This housing is a robot's hand and tilts ±125° about the wrist head. Measure from where the tilt and roll axes cross.

- The head: 61 mm radius, 58 mm to the left, 48 mm to the right. Its neck, 94 mm thick, runs straight back from the hand at zero tilt.
- Right: the tilt reducer, body 150 mm, flange seated 85 mm out, twelve M8 on 168 mm.
- Below: the last reducer, seated 138 mm down, spigot 130 mm, twelve M8 on 152 mm.
- Left: three 54 mm gears, 50 mm apart, straight down from the tilt axis, 91 to 113 mm out. The outer two run in 46 mm bearing sleeves with 64 mm flanges seated 86 mm out; the upper sleeve also pivots in the head. The middle one turns on a 20 mm pressed axle.
- The lower sleeve's shaft meets the reducer's input through 43 mm mitre gears. They are greased through an M10x1 nipple on the right.
- A side cover closes the left, on six M6.
- A pad 91 mm from the roll axis and 131 mm down, 30° left of straight back when the hand hangs, has two M5 and two 4 mm dowel holes. It takes the plate that sets the roll's zero, then the torque arm of the tool's air union.
- On the left arm's edges: a 6 mm gauge hole for the tilt's zero, and two M6 for equipment.
- Peak torque 2,400 N m in tilt.
- Grease inside, coolant outside. 3,000 a year.

Two arms, a floor and a closed gear chamber call for a casting. Ductile iron stands the shocks of a 2,400 N m joint, and at 3,000 a year the pattern and cores pay.

The right arm is a ring of 94 mm radius, bored 150 mm for the tilt reducer. The left arm starts 62 mm out, 4 mm clear of the head, and ends at a cover face 122 mm out. From that face I mill three 66 mm pockets, 36 mm deep. They pass the sleeves' 64 mm flanges and run into one another, since the gears stand only 50 mm apart. The floor behind them is 24 mm thick.

The lower sleeve's bore runs on 75 mm deep as a chamber for the mitre gears. The 62 mm boss round it comes within 69 mm of the tilt axis, so the head clears it by 8 mm. The neck comes closer: at 125° it stands 55° from the roll axis, and clears the boss by 100 sin 55° − 31 − 47 = 4 mm, and the bottom flange's rim by as much.

The part in CadQuery (millimetres):

```python
"""Tilting housing."""

import math
import cadquery as cq


class Flat:
    """A milled face: size is (width, height)."""

    def __init__(self, name, way, level, at, size, frame=cq.Location()):
        self.name, self.way, self.level, self.at = name, way, level, at
        self.size, self.frame = size, frame


class Seat:
    """A bore with a lead-in chamfer."""

    def __init__(self, name, way, level, at, d, depth, lead=0.8):
        self.name, self.way, self.level, self.at = name, way, level, at
        self.d, self.depth, self.lead = d, depth, lead
        self.frame = cq.Location()


class Holes:
    """Drilled, tapped or reamed holes."""

    def __init__(self, name, way, level, at, d, depth, kind="drilled", fine=0, frame=cq.Location()):
        self.name, self.way, self.level, self.at = name, way, level, at
        self.d, self.depth, self.kind = d, depth, kind
        self.fine, self.frame = fine, frame

    @property
    def pitch(self):
        return self.fine or PITCH[self.d]


def polar(r, angle, about=(0, 0)):
    return about[0] + r * math.cos(math.radians(angle)), about[1] + r * math.sin(math.radians(angle))


def ring(d, count, first=0):
    return [polar(d / 2, first + 360 * k / count) for k in range(count)]


def grid(width, height, about=(0, 0)):
    return sorted({(about[0] + i * width / 2, about[1] + j * height / 2) for i in (-1, 1) for j in (-1, 1)})


def shifted(places, by):
    return [(a + by[0], b + by[1]) for a, b in places]


def tap_drilled(taps, at, depth):
    """The holes under threads, drilled right through for the fixture's screws."""
    return Holes("fixture screws", taps.way, taps.level, at, round(taps.d - taps.pitch + 0.01, 1), depth)


def zero_plate_holes(flat, screws, dowels):
    """The threads and dowel holes that hold a zero plate on its milled pad."""
    return [Holes("zero plate screws", flat.way, flat.level, shifted(screws, flat.at[0]), 5, 7.5, "tapped", frame=flat.frame),
            Holes("zero plate dowels", flat.way, flat.level, shifted(dowels, flat.at[0]), 4, 6.5, "jig-reamed", frame=flat.frame)]


PITCH = {4: 0.7, 5: 0.8, 6: 1, 8: 1.25, 10: 1.5, 12: 1.75, 16: 2, 20: 2.5}  # ISO 261, coarse
CENTRE = [(0, 0)]
STOCK = 3  # left on cast faces for machining
CHAMFER = 0.5
DRILL_POINT, JIG_POINT = 140, 118
J5_BODY, J6_SPIGOT = 150, 130
CASE_BOLTS = {"J5": ring(168, 12, 15), "J6": ring(152, 12, 15)}
CARTRIDGE_BOLTS = ring(55, 4)
GEAR_STEP = 50  # between the three spur gears of the tilting housing
ZERO_WIDTH = 38
ZERO_PIN = 6
ZERO_SCREWS = grid(12, 0)
ZERO_DOWELS = grid(28, 0)
J6_FACE = -138
CROSS_Z = -2 * GEAR_STEP
SIDE_ARM_R, SIDE_ARM_Y, SIDE_RING_R, SIDE_RING_Y, POCKET_FLOOR = 66, (-122, -62), 94, (53, 85), -86
TILT_FLANGE = [(0, J6_FACE - STOCK), (88, J6_FACE - STOCK), (88, -124), (60, -105), (20, -92), (0, -92)]
SIDE_COVER_TAPS = Holes("side cover screws", "-Y", SIDE_ARM_Y[0], grid(66, 0, (0, 46)) + grid(100, 0, (0, -33)) + grid(84, 0, (0, -124)), 6, 12, "tapped")
J6_GREASE = Holes("J6 grease inlet", "+Y", SIDE_RING_Y[1], [(0, -111)], 10, 10, "tapped", fine=1)
J6_ZERO_PAD = Flat("zero pad", "+X", 91, [(0, -131)], (ZERO_WIDTH + 2, 22), frame=cq.Location((0, 0, 0), (0, 0, -30)))
J6_ZERO_HOLES = zero_plate_holes(J6_ZERO_PAD, ZERO_SCREWS, ZERO_DOWELS)
FLANK_HOLES = [*J6_ZERO_HOLES, Holes("zero pin", "-X", -SIDE_ARM_R, [(-80, 0)], ZERO_PIN, 10, "jig-reamed"),
               Holes("equipment threads", "+X", SIDE_ARM_R, grid(0, 40, (-92, -32)), 6, 10, "tapped")]
J5_CASE_TAPS = Holes("J5 case bolts", "+Y", SIDE_RING_Y[1], CASE_BOLTS["J5"], 8, 18, "tapped")
TILT_FIXTURE = tap_drilled(J5_CASE_TAPS, [p for p in J5_CASE_TAPS.at if abs(p[0]) > SIDE_ARM_R], 33)
CARTRIDGE_TAPS = Holes("cartridge screws", "-Y", POCKET_FLOOR, CARTRIDGE_BOLTS + shifted(CARTRIDGE_BOLTS, (0, CROSS_Z)), 4, 9, "tapped")
TILT_CUTS = [
    Flat("J6 face", "-Z", J6_FACE, [(0, -17)], (190, 226)), Seat("J6 pilot", "-Z", J6_FACE, CENTRE, J6_SPIGOT, 8.5, CHAMFER),
    Seat("mitre gear chamber", "-Z", J6_FACE + 8.5, CENTRE, 47, 21, 0), J6_GREASE,
    Holes("grease way", "+Y", J6_GREASE.level - J6_GREASE.depth, J6_GREASE.at, 6, 54), J6_ZERO_PAD, *FLANK_HOLES,
    Holes("J6 case bolts", "-Z", J6_FACE, CASE_BOLTS["J6"], 8, 15, "tapped"),
    Flat("J5 face", "+Y", SIDE_RING_Y[1], [(0, -23)], (194, 242)), Seat("J5 bore", "+Y", SIDE_RING_Y[1], CENTRE, J5_BODY, 39),
    J5_CASE_TAPS, TILT_FIXTURE,
    Flat("cover face", "-Y", SIDE_ARM_Y[0], [(0, -37)], (138, 216)), SIDE_COVER_TAPS,
    Seat("gear pocket", "-Y", SIDE_ARM_Y[0], [(0, -k * GEAR_STEP) for k in range(3)], 66, POCKET_FLOOR - SIDE_ARM_Y[0], 0),
    Seat("upper cartridge seat", "-Y", POCKET_FLOOR, CENTRE, 46, 26, CHAMFER), CARTRIDGE_TAPS,
    Seat("lower cartridge seat and gear chamber", "-Y", POCKET_FLOOR, [(0, CROSS_Z)], 46, 75, CHAMFER),
    Seat("idler pin seat", "-Y", POCKET_FLOOR, [(0, -GEAR_STEP)], 20, 18.5, CHAMFER),
]
WAYS = {"+X": (1, 0, 0), "-X": (-1, 0, 0), "+Y": (0, 1, 0), "-Y": (0, -1, 0), "+Z": (0, 0, 1), "-Z": (0, 0, -1)}


def spot(way, level, at=(0, 0)):
    """The place whose z looks along way."""
    a, b = at
    origin = {"X": (level, a, b), "Y": (a, level, b), "Z": (a, b, level)}[way[-1]]
    return cq.Location(cq.Plane(origin, (0, 1, 0) if "X" in way else (1, 0, 0), WAYS[way]))


def around(y, circles):
    """An outline at y that runs anticlockwise round circles (x, z, radius)."""
    tangents = []
    for (x, z, r), (u, v, s) in zip(circles, circles[1:] + circles[:1]):
        angle = math.degrees(math.atan2(v - z, u - x) - math.acos((r - s) / math.hypot(u - x, v - z)))
        tangents.append((polar(r, angle, (x, z)), polar(s, angle, (u, v))))
    outline = cq.Workplane("XZ", origin=(0, y, 0)).moveTo(*tangents[0][0])
    for (_, end), (following, _) in zip(tangents, tangents[1:] + tangents[:1]):
        outline = outline.lineTo(*end).tangentArcPoint(following, relative=False)
    return outline.close()


def turned(profile):
    """Revolves a profile of (radius, level) about z."""
    return cq.Workplane("XZ").polyline(profile).close().revolve(360, (0, 0, 0), (0, 1, 0))


def rod(d, start, end, z=0):
    """A cylinder along y."""
    return cq.Workplane("XZ", origin=(0, start, z)).circle(d / 2).extrude(start - end)


def drill_of(holes):
    """The drill's diameter, and the depth to which it is full."""
    if holes.kind == "tapped":
        return round(holes.d - holes.pitch + 0.01, 1), holes.depth + 2 * holes.pitch
    return holes.d, holes.depth


def cutter(cut):
    """The metal that one machined feature takes away, about its own place."""
    if isinstance(cut, Flat):
        return cq.Workplane("XY").box(*cut.size, STOCK + 1, centered=(True, True, False))
    r = cut.d / 2
    if isinstance(cut, Seat):
        lead = [(r, -cut.lead), (r + cut.lead, 0)] if cut.lead else []
        return turned([(0, -cut.depth), (r, -cut.depth), *lead, (r + cut.lead, 1), (0, 1)])
    d, depth = drill_of(cut)
    tip = d / 2 / math.tan(math.radians((JIG_POINT if "jig" in cut.kind else DRILL_POINT) / 2))
    step = [(d / 2, -cut.depth), (r, -cut.depth)] if d < cut.d else []
    return turned([(0, -depth - tip), (d / 2, -depth), *step, (r, 1), (0, 1)])


def machine(body, cuts):
    """Faces first, then bores, then holes."""
    for kind in (Flat, Seat, Holes):
        for cut in cuts:
            if isinstance(cut, kind):
                tool = cutter(cut).val()
                tools = [tool.moved(cut.frame * spot(cut.way, cut.level, at)) for at in cut.at]
                body = body.cut(cq.Workplane("XY").newObject(tools))
    return body


def tilt_skin():
    flange = (
        turned(TILT_FLANGE)
        .edges(cq.selectors.NearestToPointSelector((0, 0, -124))).fillet(3)
        .edges(cq.selectors.NearestToPointSelector((0, 0, -105))).fillet(20)
    )
    corner = 8
    bottom = J6_FACE - STOCK
    arm_start = SIDE_ARM_Y[0] - STOCK
    arm = (
        around(arm_start, [(0, 0, SIDE_ARM_R), (corner - SIDE_ARM_R, bottom + corner, corner), (SIDE_ARM_R - corner, bottom + corner, corner)])
        .extrude(arm_start - SIDE_ARM_Y[1])
        .faces(">Y").edges().fillet(6)
    )
    ring_start = SIDE_RING_Y[1] + STOCK
    side_ring = (
        around(ring_start, [(0, 0, SIDE_RING_R), (-40, -122, 14), (40, -122, 14)])
        .extrude(ring_start - SIDE_RING_Y[0])
        .faces("<Y").edges().fillet(6)
    )
    zero_pad = (
        cq.Workplane("XY")
        .box(J6_ZERO_PAD.level + STOCK - 76, ZERO_WIDTH, 18, centered=(False, True, True))
        .translate((76, 0, -132))
        .rotate((0, 0, 0), (0, 0, 1), -30)
    )
    return flange.union(arm).union(side_ring).union(rod(62, -70, 60, CROSS_Z)).union(zero_pad)


def tilt_room():
    floor = POCKET_FLOOR - STOCK
    room = cq.Workplane("XZ", origin=(0, -135, CROSS_Z / 2)).rect(36, -CROSS_Z).extrude(-135 - floor)
    for k in range(3):
        room = room.union(rod(58, -135, floor, -k * GEAR_STEP))
    return (
        room
        .union(rod(38, -100, -45))
        .union(rod(38, -100, 26, CROSS_Z).faces(">Y").edges().fillet(4))
        .union(cq.Workplane("XY", origin=(0, 0, -160)).circle(20).extrude(CROSS_Z + 160))
        .union(rod(142, 48, 100))
    )


skin = tilt_skin()
room = tilt_room()

result = machine(skin.cut(room), TILT_CUTS)
```
